A force sensor must be fixed to a robot's tool flange, but their bolt circles differ. Design the piece between them. Distances are from the flange's face, toward the tool.

Flange:
- Ø63 outside
- recess Ø31.5 H7, 6 mm deep
- four M6 threads, 10 mm deep, on Ø50 at 45° and every 90°
- Ø6 H7 hole, 8 mm deep, at radius 25 mm, 0°

Sensor:
- Ø78, with a Ø19.96 pilot 2 mm high
- four M4 screws on Ø66, at 0° and every 90°, which reach 5 mm into this piece

Requirements:
- the sensor's face no further than 15 mm from the flange
- this piece goes back to the same angle after removal
- 50 N along the tool's direction, 62 mm off the axis
- polishing dust and splashes
- 500 pieces a year

The sensor's screws lie on Ø66, outside the flange's screws, so one disc can hold both sets. It is turned from 6061-T6, light at the end of the arm, and anodised.

Thickness follows from the M6 × 14 screws, which go in from the sensor's side. Their heads are 6 mm high and sit in 7 mm counterbores, so the sensor rests on a flat face. Another 6 mm lies under the heads, which makes 13 mm in all, and 8 mm of screw reach into the flange.

A 4 mm high pilot of Ø31.46 centres the disc in the recess. A diamond pin, pressed into a Ø4 hole, only sets the angle, so pin and pilot don't fight.

The outside is Ø78 like the sensor, with the first 3 mm at Ø63. The M4 threads are 6 mm deep and blind, with 1.9 mm left behind their core holes. The Ø20 bore takes the sensor's pilot. At 3.1 N·m of tilt the loads are small.

The part in OpenSCAD (millimetres):

```openscad
// Sensor adapter. The flange's face lies at z = -107, and the tool is toward -z.

$fn = 96;

eps = 0.01;

FLANGE_FACE = -107;
SLIP = 0.04;  // a pilot or a bonded seat is this much under its hole
LEAD_IN = 0.5;
PITCH = 0.7;  // M4
CLEAR = 6.6;  // M6
FLANGE_RIM = 63;
FLANGE_PCD = 50;
FLANGE_RECESS = 31.5;
DIAMOND_SHANK = 4;
DIAMOND_SHANK_L = 6;
SENSOR_D = 78;
ADAPTER_STEP = -110;
SENSOR_TOP = -120;
SENSOR_PCD = 66;
SENSOR_SCREW = 4;
SENSOR_SCREW_L = 6;
BOLT_HEAD = 11;
BOLT_HEAD_L = 7;
HUB_PILOT = 20;

RIM_CHAMFER = 0.3;
STEP_CHAMFER = 1;

module circle_of(r, count, z = 0, start = 0) {
    for (k = [0 : count - 1])
        rotate([0, 0, start + 360 * k / count])
            translate([r, 0, z])
                children();
}

// Half section about z
module adapter_section() {
    bore = HUB_PILOT / 2;
    sensor = SENSOR_D / 2;
    rim = FLANGE_RIM / 2;
    pilot = (FLANGE_RECESS - SLIP) / 2;
    pilot_end = FLANGE_FACE + 4;

    polygon([
        [bore, SENSOR_TOP + LEAD_IN],
        [bore + LEAD_IN, SENSOR_TOP],
        [sensor - RIM_CHAMFER, SENSOR_TOP],
        [sensor, SENSOR_TOP + RIM_CHAMFER],
        [sensor, ADAPTER_STEP - STEP_CHAMFER],
        [sensor - STEP_CHAMFER, ADAPTER_STEP],
        [rim, ADAPTER_STEP],
        [rim, FLANGE_FACE - RIM_CHAMFER],
        [rim - RIM_CHAMFER, FLANGE_FACE],
        [pilot, FLANGE_FACE],
        [pilot, pilot_end - LEAD_IN],
        [pilot - LEAD_IN, pilot_end],
        [bore, pilot_end]
    ]);
}

module flange_bolt_hole() {
    translate([0, 0, -eps])
        cylinder(d = BOLT_HEAD, h = BOLT_HEAD_L + eps);
    cylinder(d = CLEAR, h = FLANGE_FACE - SENSOR_TOP + eps);
}

module sensor_screw_hole() {
    translate([0, 0, -eps]) {
        cylinder(d = SENSOR_SCREW, h = SENSOR_SCREW_L + eps);
        // the core hole goes three pitches further
        cylinder(d = SENSOR_SCREW - PITCH, h = SENSOR_SCREW_L + 3 * PITCH + eps);
    }
}

module diamond_hole() {
    depth = DIAMOND_SHANK_L + 1;
    translate([0, 0, -depth])
        cylinder(d = DIAMOND_SHANK, h = depth + eps);
}

difference() {
    rotate_extrude()
        adapter_section();

    circle_of(FLANGE_PCD / 2, 4, SENSOR_TOP, 45)
        flange_bolt_hole();

    circle_of(SENSOR_PCD / 2, 4, SENSOR_TOP)
        sensor_screw_hole();

    translate([FLANGE_PCD / 2, 0, FLANGE_FACE])
        diamond_hole();
}
```
